Under each rotor of a small quadcopter, a gear 18.5 mm across runs in an open pod of 12.8 mm radius, and something must keep fingers and carpet out of it. From the rotor axis and the pod's lower rim, the gear's underside is 3.4 mm down and a 4.6 mm shaft head ends 4.1 mm down; both can sink another 0.3 mm. The pod has two 4.5 mm spigots with 1.0 mm pilot holes, 7.5 mm outboard and 9.6 mm to either side, ending 2.6 mm down. Inboard, a light board's face lies 1.1 mm down and has a 1.6 mm hole at 24.3 mm with a pilot hole behind it; its light must show below. A 1.5 mm peg through the board at 27.7 mm ends 1.6 mm down. A warm motor at 10.4 mm inboard needs air. The arm's own underside, 4.1 mm down, ends at 29 mm. From there to 17.5 mm the open arm is 15 mm wide at the rim, then it flares to the pod through hollows of 12 mm radius. Build rate: 200,000 a year.

The cover must pass light and air and survive landings, so I mould it in smoked polycarbonate, 1.05 mm thick. Under the gear its outside drops to 5.4 mm below the rim. Toward the body it slopes up to meet the arm's underside at 4.1 mm.

The inside floor is then 4.35 mm down, while the shaft head can sink to 4.4 mm. A 5.4 mm hole therefore lets the head through with 0.4 mm all round. Six slots round it and two under the motor, each 4.6 x 2.4 mm, let air in.

Two gaps in the wall, cut to 4.9 mm, take the pod's spigots and locate the cover. Each spigot stands on a post, with the screw head sunk from below. A third screw passes through a boss that presses the light board against its seat, so one screw holds both pieces. Everything opens up or down, so the mould needs no slides.

The model, in FreeCAD:

```python
"""Gear cover. The rotor axis is at x = 62.5, y = 0 and the pod's lower rim at z = 23.4; x points outboard and z up."""

import math
import FreeCAD as App
import Part
from FreeCAD import Vector

WALL = 1.0
DRAFT = 1.0  # degrees
SLOPE = math.tan(math.radians(DRAFT))
SEAM = 23.4  # the pod's lower rim, where the cover meets it
SMALL = dict(clear=1.6, well=3.0)  # thread-forming screw
ARM, BEAM_HALF, ROOT_R, POD_R, FLARE_X = 62.5, 7.5, 8.5, 12.8, 47
ARM_FOOT = 19.3
COVER_X, COVER_FOOT = 33.5, 18.0
LIGHT_SCREW = 38.2
LIGHT_SEAT = 21.25
EAR_R, EAR_ANGLE, EAR_D, EAR_TOP = 12.2, 52, 4.9, 20.8
EARS = [(ARM + EAR_R * math.cos(math.radians(EAR_ANGLE)), s * EAR_R * math.sin(math.radians(EAR_ANGLE))) for s in (1, -1)]
LIGHT_Z = 22.3
MODULE = 0.3
PINION_TEETH = 9
GEAR_TEETH = 60
MOTOR_X = ARM - MODULE * (PINION_TEETH + GEAR_TEETH) / 2 - 0.05
SHAFT_HEAD = (4.6, 0.7)


def polar(r, angle, about=(0, 0)):
    return about[0] + r * math.cos(math.radians(angle)), about[1] + r * math.sin(math.radians(angle))


def about_x(corners):
    """A whole outline from its -y half."""
    return [*corners, *((c[0], -c[1], *c[2:]) for c in reversed(corners) if c[1])]


def tangent_heading(a, b):
    """Where the tangent from one circle (x, y, r) to the next faces."""
    return math.degrees(math.atan2(b[1] - a[1], b[0] - a[0]) - math.acos((a[2] - b[2]) / math.dist(a[:2], b[:2])))


def outline(corners, z, inset):
    """A wire at height z around anticlockwise circles (x, y, r) joined by tangents, r < 0 for a hollow."""
    circles = [(x, y, r - inset) for x, y, r in corners]
    pairs = list(zip(circles, circles[1:] + circles[:1]))
    normals = [tangent_heading(a, b) for a, b in pairs]
    edges = []
    for k, (a, b) in enumerate(pairs):
        turn = (normals[k] - normals[k - 1]) % 360 - (360 if a[2] < 0 else 0)
        arc = [Vector(*polar(a[2], normals[k - 1] + turn * t, a), z) for t in (0, 0.5, 1)]
        edges.append(Part.Arc(*arc).toShape())
        start, end = Vector(*polar(a[2], normals[k], a), z), Vector(*polar(b[2], normals[k], b), z)
        edges.append(Part.LineSegment(start, end).toShape())
    return Part.Wire(edges)


def posts(spots, d, root, tip):
    """Round posts, d across."""
    return [Part.makeCylinder(d / 2, abs(tip - root), Vector(x, y, min(root, tip))) for x, y in spots]


def across(points, half=150):
    """A side profile (x, z), taken right across the piece."""
    corners = [Vector(x, -half, z) for x, z in points]
    return Part.Face(Part.makePolygon(corners + corners[:1])).extrude(Vector(0, 2 * half, 0))


def below(line, drop=0):
    """The side profile under a line."""
    return [(line[0][0], -20), (line[-1][0], -20), *((u, z - drop) for u, z in reversed(line))]


def lean(z, inset):
    """A level of a wall that has its draft from the seam down."""
    return z, inset - (z - SEAM) * SLOPE


ARM_PLAN = about_x([(0, 0, ROOT_R), (5.3, -BEAM_HALF - 3, -3), (FLARE_X - 2, -BEAM_HALF - 12, -12), (ARM, 0, POD_R)])


def underside(inset, foot, edge):
    levels = [lean(SEAM + inset, inset), lean(foot + edge + 0.4 * inset, inset), (foot + inset, edge + 0.1 + 0.5 * inset)]
    return Part.makeLoft([outline(ARM_PLAN, z, i) for z, i in levels], True, True)


def beyond(x, way):
    """The side profile on one side of a cut across the arm, with draft."""
    return [(x, SEAM + 3), (x - way * 0.2, 15), (x + way * 100, 15), (x + way * 100, SEAM + 3)]


def gear_cover_form(inset):
    line = [(-20, ARM_FOOT), (44, ARM_FOOT), (49, COVER_FOOT - 0.2)]
    return underside(inset, COVER_FOOT, 1.2).cut(across(below(line, -1.02 * inset)))


def slot(x, y, angle=0, length=4.6, width=2.4):
    """A cutter for a round-ended vent."""
    h, r = (length - width) / 2, width / 2
    edges = [
        Part.LineSegment(Vector(-h, -r, 0), Vector(h, -r, 0)),
        Part.Arc(Vector(h, -r, 0), Vector(h + r, 0, 0), Vector(h, r, 0)),
        Part.LineSegment(Vector(h, r, 0), Vector(-h, r, 0)),
        Part.Arc(Vector(-h, r, 0), Vector(-h - r, 0, 0), Vector(-h, -r, 0)),
    ]
    face = Part.Face(Part.Wire([e.toShape() for e in edges]))
    face.Placement = App.Placement(Vector(x, y, COVER_FOOT - 1), App.Rotation(Vector(0, 0, 1), angle))
    return face.extrude(Vector(0, 0, 2.5))


def make_gear_cover():
    part = gear_cover_form(0).cut(gear_cover_form(1.05))
    part = part.cut(across(beyond(COVER_X, -1)))

    # a boss that sinks a small screw's head into the underside
    light = [(LIGHT_SCREW, 0)]
    part = part.fuse(posts(light, SMALL["well"] + 2 * WALL, ARM_FOOT + WALL / 2, LIGHT_Z))
    part = part.cut(posts(light, SMALL["well"], ARM_FOOT - 1, LIGHT_SEAT))
    part = part.cut(posts(light, SMALL["clear"], LIGHT_SEAT - 0.5, LIGHT_Z + 1))

    part = part.fuse(posts(EARS, EAR_D, COVER_FOOT, EAR_TOP)).removeSplitter()
    part = part.cut(posts(EARS, EAR_D, SEAM + 1, EAR_TOP))
    part = part.cut(posts(EARS, SMALL["well"] - 0.2, COVER_FOOT - 1, COVER_FOOT + 1.3))
    part = part.cut(posts(EARS, SMALL["clear"], COVER_FOOT, SEAM))

    vents = [Part.makeCylinder(SHAFT_HEAD[0] / 2 + 0.4, 2.5, Vector(ARM, 0, COVER_FOOT - 1))]
    vents += [slot(*polar(6.4, angle, (ARM, 0)), angle + 90) for angle in range(0, 360, 60)]
    vents += [slot(MOTOR_X, s * 3.6) for s in (1, -1)]  # air for the motor
    return part.cut(vents).removeSplitter()


result = make_gear_cover()
Part.show(result)
```
